- Closes the back of a toy spaceman's head and keeps its visor in place.
- Datum: neck axis at the torso collar's top face. The joint with the front half is the vertical plane through it.
- Shared edge, half widths: 11.5 mm at 2.1 up, 15.4 at 10.6, 15.7 at 15.6, 14.4 at 25.6, 9.6 at 33.1. Ear discs of 12 mm, 20.3 up, reach out to 17.6. A crest about 8 mm wide crosses the joint at the top, 1.5 mm proud.
- The front half has a lip 0.5 mm thick and 0.8 high along its inner edge, broken for 10 mm at the neck, and a 4.6 mm boss with a 1.8 mm pilot for a 2.3 x 6 tapping screw, on the centre line 23.4 up.
- The visor's ends reach the joint plane from 4.0 to 19.1 up; at 10.6 up they lie 12.5 to 13.7 mm either side. A finger pushes on it from the front.
- Neck: 10.25 mm hole in a 1.7 mm wall; 7 x 2 O-ring in a 10.4 mm seat, 4.75 down.
- 90 N upward on the head, half of it here; 1 m falls.
- 100,000 yearly.

Two jobs shape the inside: holding the visor and taking the screw. Two ribs on each side, 1.1 mm thick and 7.4 and 13.6 mm up, end at the joint plane behind the visor's ends. They start 10.8 mm from the centre, so they cover the full thickness of each end, and the visor needs no glue.

The screw sits in a deep recess inside a 7.2 mm tube. Its head seats 1.4 mm from the joint, which leaves 4.6 mm of the 6 mm screw in the front boss. A rebate with 0.1 mm of play takes the lip.

The other half of the neck peg is part of this shell: 10 mm journal, 13 mm flange, ring groove and bead, hollow to a 1.6 mm wall. The shell is injection moulded ABS, also 1.6 mm thick, and gated on the peg's hidden end.

The part in build123d (millimetres):

```python
"""Helmet rear. z is the height above the floor the toy stands on: the datum, the collar's top face, lies at z = 154.4.
The joint with the front half is the plane y = 0, and the back of the head is toward +y."""

import math
from bisect import bisect
from collections import namedtuple
from functools import cache
from itertools import accumulate, product as product_of
from build123d import *

FRONT, REAR = -1, 1
ARC = "arc"
WALL = 1.2
HELMET_WALL = 1.6
DRAFT, RIB_DRAFT = 1.0, 0.6  # degrees
EDGE = 0.5  # radius on the edges of the armour
OVERRUN = 0.4  # a loft runs this far past the parting plane before it is trimmed
NECK_Z = 154.4
SKULL = [(154.7, 9.3, 11, 8.9), (156.5, 11.5, 13.1, 11.1), (160, 14.1, 14.9, 13.7), (165, 15.4, 15.8, 15.3), (170, 15.7, 16, 16.2), (175, 15.4, 15.7, 16.2),
         (180, 14.4, 14.4, 15), (184, 12.6, 12.4, 13), (187.5, 9.6, 9.4, 10), (189.6, 6, 6, 6.3), (190.5, 2.8, 2.8, 3)]
VISOR = [(0, 172.2), (12.9, 171.8), (13.3, 168.3), (11.2, 163.5), (11.2, 161.2), (7.2, 159.8, ARC), (2.9, 159.3), (2.3, 160.4), (0, 160.4)]
BROW = [(0, 181.8), (7.5, 181.5), (10, 180.2), (17, 177), (17, 173), (0, 173)]
PEAK = [(0, 174.6), (12.4, 174.2), (13.4, 172.3), (0, 172.6)]
CREST = [(0, 194), (4.3, 194), (3.9, 187.6), (0, 187.6)]
CREST_SLOT = (2.4, 189.9, 190.7)  # half width, z from, z to
CHIN_GUARD = [(2.5, 160.2), (3.7, 154.9)]
CHIN_PROFILE = [(15.9, 160.2), (14, 154.9)]
CHIN_SLOTS = (156.1, 157.5, 158.9)
CROWN_LINE = (7.9, 8.7, 180.5, 194)
CREST_RISE, BROW_RISE, PEAK_RISE = 1.5, 0.55, 1.2
WINDOW_RIM, WINDOW_RISE = 1.1, 0.4
EAR_X, EAR_Z, EAR_R, EAR_LENGTH = 14.5, 174.7, 6, 3.1
EAR_NOTCHES, EAR_PITCH = 4, 1.4
LIP, LIP_HEIGHT, LIP_PLAY = 0.5, 0.8, 0.1
RIB, RIB_DROP = 1, 2  # thickness, and how far a tie rib stays below the rim
SCREW_SEAT = 1.4
PILOT_D, BOSS_D, CLEAR_D, RECESS_D = 1.8, 4.6, 2.5, 4.8  # for a 2.3 tapping screw
HELMET_SCREW = (0, 177.8)
Peg = namedtuple("Peg", "at way d flange_d flange_at groove_at squeeze")
NECK_PEG = Peg((0, NECK_Z), (0, -1), 10, 13, 2, 3.5, 0.15)
RING_D = 7
GROOVE = 2.5
KEEPER_D = 8.6
KEEPER = 1.2
PEG_WALL = 1.6
HELMET_FLOOR = 2.2
WEB = 1.1
VISOR_RIBS, VISOR_RIB_X = (161.8, 168), 10.8


def both_sides(half):
    """A symmetric outline from its half at x >= 0, given from the top down."""
    return [*half, *flipped(p for p in reversed(half) if p[0])]


def flipped(outline):
    return [(-p[0], *p[1:]) for p in outline]


def box_outline(x0, x1, z0, z1):
    return [(x0, z0), (x1, z0), (x1, z1), (x0, z1)]


def outline_wire(outline, y, grow=0.0):
    flat = [Vector(p[0], p[1]) for p in outline]
    turn = math.copysign(1, sum(a.cross(b).Z for a, b in zip(flat, flat[1:] + flat[:1])))
    points = []
    for before, here, after in zip(flat[-1:] + flat[:-1], flat, flat[1:] + flat[:1]):
        m, n = (way.normalized().cross(Vector(0, 0, turn)) for way in (here - before, after - here))
        moved = here + (m + n) * (grow / max(1 + m.dot(n), 0.3))
        points.append(Vector(moved.X, y, moved.Y))
    edges = []
    for k, p in enumerate(outline):
        if ARC in p:
            edges.append(Edge.make_three_point_arc(points[k - 1], points[k], points[(k + 1) % len(points)]))
        elif ARC not in outline[k - 1]:
            edges.append(Edge.make_line(points[k - 1], points[k]))
    return Wire(edges)


def prism(outline, side, start=-1.0, stop=22.0, grow=0.0, draft=DRAFT, true_at=0.0):
    """An outline drawn out from depth start to stop. It narrows with depth; a negative draft widens it, for a pocket."""
    solid = Solid.extrude(Face(outline_wire(outline, side * start, grow)), (0, side * (stop - start), 0))
    walls = [f for f in solid.faces() if abs(f.normal_at().Y) < 0.5]
    return solid.draft(walls, Plane((0, side * true_at, 0), z_dir=(0, side, 0)), draft) if draft else solid


def post(x, z, d, side, start, stop, draft=0.0):
    """A round boss or hole, d across at depth start, that widens with depth."""
    at = Plane((x, side * start, z), z_dir=(0, side, 0))
    if not draft:
        return Solid.make_cylinder(d / 2, stop - start, at)
    return Solid.make_cone(d / 2, d / 2 + (stop - start) * math.tan(math.radians(draft)), stop - start, at)


def half(solid, side):
    return solid.split(Plane((0, 0, 0), z_dir=(0, side, 0)), Keep.TOP)


def block(outline, profile, side, inset=0.0, facets=(), edge=EDGE):
    """A faceted plate of armour: a drafted outline, cut to a side profile of (depth, z) points and by facets through three (x, depth, z) points, its edges rounded.
    An arc in the profile is a hollow."""
    edge = 0 if inset else edge
    inside = Vector(sum(p[0] for p in outline) / len(outline), 0, sum(p[1] for p in outline) / len(outline))
    solid = prism(outline, side, -2, max(p[0] for p in profile) + 1, -inset - edge)
    for corners in [*(((0, *a), (1, *a), (0, *b)) for a, b in zip(profile, profile[1:]) if ARC not in a + b), *facets]:
        a, b, c = (Vector(x, side * d, z) for x, d, z in corners)
        normal = (b - a).cross(c - a).normalized()
        normal *= math.copysign(1, normal.dot(a - inside))
        solid = solid.split(Plane(a - normal * (inset + edge), z_dir=normal), Keep.BOTTOM)
    for k in [k for k, p in enumerate(profile) if ARC in p]:
        arc = Edge.make_three_point_arc(*((0, side * p[0], p[1]) for p in profile[k - 1:k + 2]))
        solid = solid.cut(Solid.make_cylinder(arc.radius + inset + edge, 80, Plane(arc.arc_center, x_dir=(0, side, 0), z_dir=(1, 0, 0)))).solid()
    return half(solid.offset_3d(None, edge, kind=Kind.ARC) if edge else solid, side)


def barrel(profile, at, way, side, turn=0):
    """Half of a turned form: (along, radius) points about an axis that lies in the parting plane. With a turn, only that sector of it."""
    frame = Plane((at[0], 0, at[1]), x_dir=(way[0], 0, way[1]), z_dir=(0, -1, 0))
    axis = Axis(frame.origin, frame.x_dir)
    face = (frame * Face(outline_wire(profile, 0).rotate(Axis.X, -90))).rotate(axis, 90 * side)
    return half(Solid.revolve(face, -side * (90 + turn if turn else 360), axis), side)


def turned(profile, at=Plane.XY):
    """A whole turned form from (radius, height) points about the z axis of at."""
    return at * Solid.revolve(Face(outline_wire(profile, 0)), 360, Axis.Z)


def disc(at, way, radius, length, side, inset=0.0):
    """A false pivot: a short barrel with a rounded rim and a domed face."""
    r, top = radius - inset, length - inset
    rim = [(top - 0.7, r)] if inset else [(top - 1.3, r), (top - 0.85, r - 0.18, ARC), (top - 0.62, r - 0.62)]
    return barrel([(-2.2, 0), (-2, r), *rim, (top - 0.17, r / 2, ARC), (top, 0)], at, way, side)


def section(a, b, depth, full, side, lean):
    """Half a superellipse from a to b; full is 2 for an ellipse and 4 for a rounded box."""
    wide, high, slope = (b - a).length / 2, depth + OVERRUN, math.tan(math.radians(2 * DRAFT))
    fine = []
    for k in range(201):
        rise = high * math.sin(k * math.pi / 200) ** (2 / full) if 0 < k < 200 else 0
        fine.append(complex(math.copysign(abs(math.cos(k * math.pi / 200)) ** (2 / full), k - 100) * (wide - slope * rise), rise))
    run = [0, *accumulate(abs(q - p) for p, q in zip(fine, fine[1:]))]
    spots = [(bisect(run, s := run[-1] * k / 14) - 1, s) for k in range(1, 14)]
    flat = [fine[0], *(fine[i] + (fine[i + 1] - fine[i]) * (s - run[i]) / (run[i + 1] - run[i]) for i, s in spots), fine[-1]]
    middle, across, up = (a + b) / 2, (b - a).normalized(), Vector(0, side, 0) + lean
    points = [middle + across * p.real + up * (p.imag - OVERRUN) for p in flat]
    ways = [(across * slope + up * way) * (run[-1] / 14) for way in (1, -1)]
    return Wire([Edge.make_spline(points, ways, parameters=list(range(15)), scale=False), Edge.make_line(points[-1], points[0])])


def even(rows, count):
    """Rows at even steps, on smooth curves through the given ones."""
    steps = [(math.dist(p[:2], q[:2]) + math.dist(p[2:4], q[2:4])) / 2 + abs(p[4] - q[4]) / 2 for p, q in zip(rows, rows[1:])]
    rates = [[(v - u) / h for u, v in zip(p, q)] for p, q, h in zip(rows, rows[1:], steps)]
    slopes = [rates[0], *([(u * k + v * h) / (h + k) for u, v in zip(p, q)] for p, q, h, k in zip(rates, rates[1:], steps, steps[1:])), rates[-1]]
    out = []
    for i in range(count):
        s, k = i * sum(steps) / (count - 1), 0
        while k < len(steps) - 1 and s > steps[k]:
            s, k = s - steps[k], k + 1
        t, h = s / steps[k], steps[k]
        out.append([(1 + 2 * t) * (1 - t) ** 2 * u + t * (1 - t) ** 2 * h * p + t * t * (3 - 2 * t) * v + t * t * (t - 1) * h * q
                    for u, v, p, q in zip(rows[k], rows[k + 1], slopes[k], slopes[k + 1])])
    return out


def body(rows, full, side, grow=0.0, count=12):
    """A smooth half body through rows (x, z, x, z, front depth, rear depth): the two ends of each section and its height.
    grow moves the whole surface outward."""
    rows = even(rows, count)
    ends = [[Vector(r[k], 0, r[k + 1]) for r in rows] for k in (0, 2)]
    depths = [r[4 if side == FRONT else 5] for r in rows]
    wires = []
    for i, depth in enumerate(depths):
        j, k = max(i - 1, 0), min(i + 1, count - 1)
        across = (ends[1][i] - ends[0][i]).normalized()
        step = (ends[0][k] + ends[1][k] - ends[0][j] - ends[1][j]) / 2
        ahead = (step - across * step.dot(across)).normalized()
        slope = (depths[k] - depths[j]) / step.dot(ahead)
        moves = []
        for rail, way in zip(ends, (-1, 1)):
            out = (rail[k] - rail[j]).normalized().cross(Vector(0, 1, 0))
            moves.append(out * (grow * math.copysign(1, way * out.dot(across))))
        depth += grow * math.hypot(1, slope) + slope * (moves[0] + moves[1]).dot(ahead) / 2
        lean = ahead * (math.tan(math.radians(DRAFT)) * (1 - 2 * i / (count - 1)))
        if depth > 1:
            wires.append(section(ends[0][i] + moves[0], ends[1][i] + moves[1], depth, full, side, lean))
    return half(Solid.make_loft(wires), side)


def softened(solid, radius):
    """A panel that was cut from a smooth body, or the cutter of a sunk one, with the edges of its curved face rounded."""
    solid = solid.solid()
    edges = [e for f in solid.faces().filter_by(GeomType.BSPLINE) for e in f.edges()]
    return solid.fillet(radius, [e for e in edges if abs(e.center().Y) > 0.01])


def upright(rows):
    """Rows of a symmetric body from (z, half width, front depth, rear depth)."""
    return [(-wide, z, wide, z, front, rear) for z, wide, front, rear in rows]


def facing(x, z, side, depth=0.0):
    return Plane((x, side * depth, z), x_dir=(-side, 0, 0), z_dir=(0, side, 0))


def peg_length(joint):
    return joint.groove_at + GROOVE + KEEPER


def peg(joint, side):
    """Half of a joint's peg: journal, the flange that keeps it in the torso, the ring's groove and the bead."""
    at, way, d, flange_d, flange_at, groove_at, _ = joint
    bead, end = groove_at + GROOVE, peg_length(joint)
    return barrel([(-1.4, 0), (-1.2, d / 2), (flange_at, d / 2), (flange_at + 0.07, flange_d / 2), (groove_at - 0.12, flange_d / 2), (groove_at, RING_D / 2), (bead, RING_D / 2),
                   (bead + 0.05, KEEPER_D / 2), (end - 0.6, KEEPER_D / 2), (end - 0.1, KEEPER_D / 2 - 0.6), (end, 0)], at, way, side)


def peg_core(joint, side, core_d=0.0):
    """The hollow of a peg; with core_d, only a narrow one that ends inside the flange."""
    wide, narrow = (core_d / 2,) * 2 if core_d else (joint.d / 2 - PEG_WALL, RING_D / 2 - PEG_WALL)
    end = joint.groove_at - WALL if core_d else peg_length(joint) - WALL - 0.2
    step = [(joint.flange_at - 0.3, wide), (joint.flange_at, narrow)] if wide > narrow else []
    return barrel([(-4.1, 0), (-4, wide), *step, (end - 0.1, narrow), (end, 0)], joint.at, joint.way, side)


def rib(x0, x1, z0, z1, side, start=0.0):
    return prism(box_outline(x0, x1, z0, z1), side, start or -1, draft=-RIB_DRAFT, true_at=start)


def core_pin(d, at):
    """A drafted hole down a boss, with a lead-in."""
    r, deep = d / 2, 24
    return turned([(0, -2), (r + 0.35, -2), (r + 0.35, 0), (r, 0.4), (r - deep * math.tan(math.radians(RIB_DRAFT)), deep), (0, deep)], at)


def screw_boss(x, z, side, reach=(0, 0)):
    """In a front shell the boss with its pilot hole, in a rear one the tube round the screw's recess; a rib ties it to the walls, reach to either side."""
    boss = post(x, z, BOSS_D, side, -1, 22, RIB_DRAFT) if side == FRONT else post(x, z, RECESS_D + 2 * 1.2, side, -1, 22, DRAFT)
    if any(reach):
        boss = boss.fuse(rib(x - reach[0], x + reach[1], z - RIB / 2, z + RIB / 2, side, RIB_DROP))
    return boss.cut(core_pin(PILOT_D, facing(x, z, side))) if side == FRONT else boss


def screw_recess(x, z, sunk=0.0):
    r, top, start = RECESS_D / 2, 22, -0.1 if sunk else -1
    return turned([(0, start), (CLEAR_D / 2, start), (CLEAR_D / 2, SCREW_SEAT), (r, SCREW_SEAT), (r + top * math.tan(math.radians(DRAFT)), top), (0, top)], facing(x, z, REAR, sunk))


def widened(rim, by):
    """The face inside an outline that is moved outward."""
    edges = rim.offset_2d(by, Kind.ARC).edges()
    return Face(Wire([Edge.make_spline(e.positions([k / 16 for k in range(17)])) if e.geom_type == GeomType.OFFSET else e for e in edges]))


def seam(room, gaps, side):
    """The lip along the rim of a front shell, or the rebate for it in the rear one. room is the front shell's; the lip is broken at the gaps, (x, z, diameter)."""
    edges = [e for f in room.faces().filter_by(Plane.XZ) if abs(f.center().Y) < 1e-4 for e in f.edges()]
    rim = Wire([e for e in edges if edges.count(e) == 1])
    play = LIP_PLAY if side == REAR else 0
    band = widened(rim, LIP + play) - (widened(rim, -play) if play else Face(rim))
    band -= [Face(Wire.make_circle(d / 2 - 2 * play, facing(x, z, side))) for x, z, d in gaps]
    return [Solid.extrude(face, (0, LIP_HEIGHT + play, 0)) for face in band.faces()]


def half_shell(outside, inside, proud=()):
    with BuildPart() as shell:
        add(outside)
        add(inside, mode=Mode.SUBTRACT)
        if proud:
            add(proud)
    return shell.part


@cache
def skull(side, grow=0.0):
    return body(upright(SKULL), 2.15, side, grow, 14)


@cache
def helmet_skin(side):
    with BuildPart() as skin:
        add(skull(side))
        line = softened(half(prism(box_outline(*CROWN_LINE), side, draft=-0.6), side) - skull(side, -0.3), 0.3)
        add([line, line.mirror(Plane.YZ)], mode=Mode.SUBTRACT)
        add(softened(skull(side, CREST_RISE) & prism(both_sides(CREST), side), 0.8))
        add([disc((way * EAR_X, EAR_Z), (way, 0), EAR_R, EAR_LENGTH, side) for way in (-1, 1)])
        if side == FRONT:
            add(softened(skull(side, BROW_RISE) & prism(both_sides(BROW), side), 0.8))
            add(softened(skull(side, PEAK_RISE) & prism(both_sides(PEAK), side, true_at=12), 0.6))
            add(softened(skull(side, WINDOW_RISE) & prism(both_sides(VISOR), side, 1, grow=WINDOW_RIM, true_at=9), 0.35))
            add(block(both_sides(CHIN_GUARD), CHIN_PROFILE, side, edge=0.3))
            (d1, z1), (d0, z0) = CHIN_PROFILE
            slots = [prism(box_outline(-1.8, 1.8, z - 0.3, z + 0.3), side, d0 + (d1 - d0) * (z - z0) / (z1 - z0) - 0.45, 17, draft=-10, true_at=15) for z in CHIN_SLOTS]
            slots.append(prism(box_outline(-CREST_SLOT[0], CREST_SLOT[0], *CREST_SLOT[1:]), side, 6.3, 12, draft=-3, true_at=6))
            for way, k in product_of((-1, 1), range(EAR_NOTCHES)):
                z = EAR_Z + (k - (EAR_NOTCHES - 1) / 2) * EAR_PITCH
                slots.append(prism(box_outline(way * 15.8, way * 18.5, z - 0.25, z + 0.25), side, 4.9, 7, draft=-6, true_at=5))
            add(slots, mode=Mode.SUBTRACT)
    return skin.part


@cache
def helmet_room(side):
    with BuildPart() as room:
        add(skull(side, -HELMET_WALL) & prism(box_outline(-20, 20, SKULL[0][0] + HELMET_FLOOR, 194), side))
        add([disc((way * EAR_X, EAR_Z), (way, 0), EAR_R, EAR_LENGTH, side, HELMET_WALL) for way in (-1, 1)])
    return room.part


@cache
def helmet(side):
    lip = seam(helmet_room(FRONT), [(0, NECK_Z, NECK_PEG.d + 1)], side)
    with BuildPart() as outside:
        add(helmet_skin(side))
        add(peg(NECK_PEG, side))
        if side == FRONT:
            add(prism(both_sides(VISOR), side, 3, draft=-DRAFT, true_at=9) - skull(side, -HELMET_WALL - 0.3), mode=Mode.SUBTRACT)
        else:
            add(screw_recess(*HELMET_SCREW), mode=Mode.SUBTRACT)
    with BuildPart() as inside:
        add(helmet_room(side))
        add(peg_core(NECK_PEG, side))
        add(screw_boss(*HELMET_SCREW, side), mode=Mode.SUBTRACT)
        if side == REAR:
            add([rib(way * VISOR_RIB_X, way * 17, z - WEB / 2, z + WEB / 2, side) for way in (-1, 1) for z in VISOR_RIBS], mode=Mode.SUBTRACT)  # these hold the visor's ends
    return (outside.part, [inside.part], lip) if side == FRONT else (outside.part, [inside.part, *lip], [])


result = half_shell(*helmet(REAR))
```
